This plate hangs a hydraulic grab under a crane's rotator and ties its four arms together; 150 are needed a year, for outdoor use. All sizes run from the grab's upright axis. The rotator brings four M16 bolts on a 140 mm square and a shaft end of 60 mm that stands 15 mm below its face. The four arms lie at 90 degrees, midway between the bolts. Each has two upright cheeks, 6 mm thick and 100 mm over their outer faces, with a level ledge from radius 78 to 112 mm on which the plate lies; beyond 112 mm the cheeks rise past it. Two oil hoses pass down on the diagonals, outside a radius of 125 mm. Grab and load weigh 1,100 kg.

The plate has to spread four bolt loads into eight narrow ledges. I cut it by laser from 12 mm S355, so holes and outline come from one flat cut with no machining. Each bolt carries 10.8 / 4 = 2.7 kN, about 21 mm from the nearest ledge. Over a strip 40 mm wide that gives roughly 60 MPa, which leaves room for a swinging load.

The bolt holes are 17 mm, and a 70 mm centre hole clears the shaft end. At each arm the edge steps round the cheeks with 0.2 mm of gap, and short horns run 8 mm along their outer faces, so the plate locates itself before welding. Between the cheeks it is notched back to 97 mm. The corners are cut off at 45 degrees, 122 mm from the axis. This lets the hoses past and still leaves 14 mm of steel outside each bolt hole.

The model, in CadQuery:

```python
"""Flange."""

import cadquery as cq

ARMS = 4
PIVOT_R = 172
WELD_GAP = 0.2  # between the plate's stepped edge and the cheeks, for welding
PLATE_T = 12
BOLT_SQUARE, BOLT_HOLE = 140, 17  # the 140 x 140 flange of a crane rotator, four M16
FLANGE_DIAGONAL = 172  # x + y along each slanted edge
FLANGE_HORN, FLANGE_NOTCH, FLANGE_NOTCH_R = 120, 97, 13
CENTRE_HOLE = 70  # clears the end of the rotator's shaft
HOOD_W = 100
HOOD_T = 6
HOOD_IN = -60

seat, inside, outside = PIVOT_R + HOOD_IN - WELD_GAP, HOOD_W / 2 - HOOD_T, HOOD_W / 2 + WELD_GAP

# the stepped notch at the end of the +X arm
notch = (
    cq.Workplane("XY")
    .box(HOOD_W, 2 * (inside - 1), PLATE_T, centered=(False, True, False))
    .edges("|Z and <X")
    .fillet(FLANGE_NOTCH_R)
    .translate((FLANGE_NOTCH, 0, 0))
)
step = (
    cq.Workplane("XY")
    .box(HOOD_W, 2 * outside, PLATE_T, centered=(False, True, False))
    .translate((seat, 0, 0))
)

flange = (
    cq.Workplane("XY")
    .box(2 * FLANGE_HORN, 2 * FLANGE_HORN, PLATE_T, centered=(True, True, False))
    .edges("|Z")
    .chamfer(2 * FLANGE_HORN - FLANGE_DIAGONAL)
    .faces(">Z")
    .workplane(origin=(0, 0, 0))
    .hole(CENTRE_HOLE)
    .faces(">Z")
    .workplane(origin=(0, 0, 0))
    .rarray(BOLT_SQUARE, BOLT_SQUARE, 2, 2)
    .hole(BOLT_HOLE)
)
for k in range(ARMS):
    for tool in (notch, step):
        flange = flange.cut(tool.rotate((0, 0, 0), (0, 0, 1), 360 / ARMS * k))

result = flange
```
